Design the rotating top of a drone's outrunner motor. It joins magnet ring, shaft and propeller. 1,200 are needed a year, and one part must serve both directions of rotation. Heights are from the motor's mounting face.

- Shaft: 12 mm, pressed in from above, with a collar 16 mm across and 1.8 mm thick that must not stand above the propeller's seat at 36 mm.
- The upper bearing's inner ring, 15.8 mm across, ends at 24.5 mm and needs a stop.
- Magnet ring: 119 mm outside, 115 inside, top at 30 mm; it is bonded. The magnets inside it reach up to 25 mm.
- Propeller hub: 40 mm across, four M4 screws on a 26 mm circle that reach 6.7 mm below the seat. Two 3 mm drive pins stand at radius 11.5 mm for one hand, 16 mm for the other.
- Fixed parts below reach 26 mm between radii 10.3 and 14.5 mm, and 27.5 mm between radii 44 and 53 mm.
- Thrust 145 N, torque 5.7 N m, 4,400 rpm.
- Spray falls on it from above.

Balance asks for the shaft bore and the ring's seat to run true, so both are turned in one chucking, from 6061-T6. The underside is round throughout, and is hollowed in that same chucking before the two seats are finished. Only the eight holes are left for the mill.

The top is closed against spray, and only 2 mm thick between boss and rim. Its underside, at 30 mm, clears the windings by 2.5 mm. A spigot 4 mm deep and 114.9 mm across centres the magnet ring, and ends 1 mm above the magnets.

The middle is 8 mm thick, which holds the screws' 6.7 mm of thread. A narrow nose, 15.5 mm across, runs down to the bearing's inner ring and touches nothing else. It also lengthens the press fit on the shaft to 9.5 mm, including the lead-in. Thrust goes into the shaft's collar, sunk in a recess 2 mm deep, and not through the press fit.

Both pairs of pin holes are in every bell, so one part serves either hand. At the inner pair, 5.7 N m / 23 mm = 248 N a pin, or 10 MPa over 8 mm.

CAD program (CadQuery, mm):

```python
"""Motor bell."""

import math
import cadquery as cq

ARM_ANGLES = (45, 135, 225, 315)
SLIP, LEAD_IN = 0.1, 0.5  # play of a bonded or clamped seat, and the chamfer at its mouth
DOWEL_SEAT = {3: 2.98, 4: 3.98}  # reamed small, for a press fit on an ISO 2338 m6 dowel
MOTOR_D, SHAFT_D = 119, 12
BEARING_W = 6
BEARING_SPAN = 14
PILOT_H = 1.5
SLEEVE_D = 15.5
BEARING_TOP = 2 * BEARING_W + BEARING_SPAN - PILOT_H
RING_ID = 115
RING_TOP = 30
BELL_T, BELL_SPIGOT, BELL_BOSS_D, BELL_TOP, BELL_HUB_D, BELL_HUB_Z = 2, 4, 40, 36, 38, 28
SHAFT_HEAD_D = 16
SHAFT_HEAD_T = 2
PRESS = 0.03
HUB_PCD = 26
HAND_PINS = {1: 11.5, -1: 16}  # each hand has its own radius of drive pins, and seats only on its own motors


def polar(radius, angle):
    return radius * math.cos(math.radians(angle)), radius * math.sin(math.radians(angle))


def square_of(pcd):
    """Four holes on the diagonals of a pitch circle."""
    return [polar(pcd / 2, a) for a in ARM_ANGLES]


def turned(outline):
    """A piece of revolution about z from its (radius, height) outline."""
    return cq.Workplane("XZ").polyline(outline).close().revolve(360, (0, 0), (0, 1))


BELL_SPIGOT_R = (RING_ID - SLIP) / 2
BELL_UNDERSIDE = [(SLEEVE_D / 2, BEARING_TOP), (SLEEVE_D / 2, BELL_HUB_Z), (BELL_HUB_D / 2, BELL_HUB_Z), (BELL_HUB_D / 2, RING_TOP), (BELL_SPIGOT_R - BELL_T, RING_TOP), (BELL_SPIGOT_R - BELL_T, RING_TOP - BELL_SPIGOT)]
BELL_RIM = [(BELL_SPIGOT_R - 0.5, RING_TOP - BELL_SPIGOT), (BELL_SPIGOT_R, RING_TOP - BELL_SPIGOT + 0.5), (BELL_SPIGOT_R, RING_TOP), (MOTOR_D / 2, RING_TOP)]
BELL_TOPSIDE = [(MOTOR_D / 2, RING_TOP + BELL_T - 1), (MOTOR_D / 2 - 1, RING_TOP + BELL_T), (BELL_BOSS_D / 2 + 3, RING_TOP + BELL_T), (BELL_BOSS_D / 2, RING_TOP + BELL_T + 3), (BELL_BOSS_D / 2, BELL_TOP)]
BELL_BORE_R = (SHAFT_D - PRESS) / 2
BELL_HEAD_R = (SHAFT_HEAD_D + 0.2) / 2
BELL_HEAD_Z = BELL_TOP - SHAFT_HEAD_T
BELL_BORE = [(BELL_HEAD_R, BELL_TOP), (BELL_HEAD_R, BELL_HEAD_Z), (BELL_BORE_R + LEAD_IN, BELL_HEAD_Z), (BELL_BORE_R, BELL_HEAD_Z - LEAD_IN), (BELL_BORE_R, BEARING_TOP)]
BELL_PIN_HOLES = [(side * r, 0) for r in HAND_PINS.values() for side in (1, -1)]

bell = (
    turned([*BELL_UNDERSIDE, *BELL_RIM, *BELL_TOPSIDE, *BELL_BORE])
    .faces(">Z").workplane(origin=(0, 0, BELL_TOP))
    .pushPoints(square_of(HUB_PCD))
    .hole(4)
    .faces(">Z").workplane(origin=(0, 0, BELL_TOP))
    .pushPoints(BELL_PIN_HOLES)
    .hole(DOWEL_SEAT[3])
)

result = bell
```
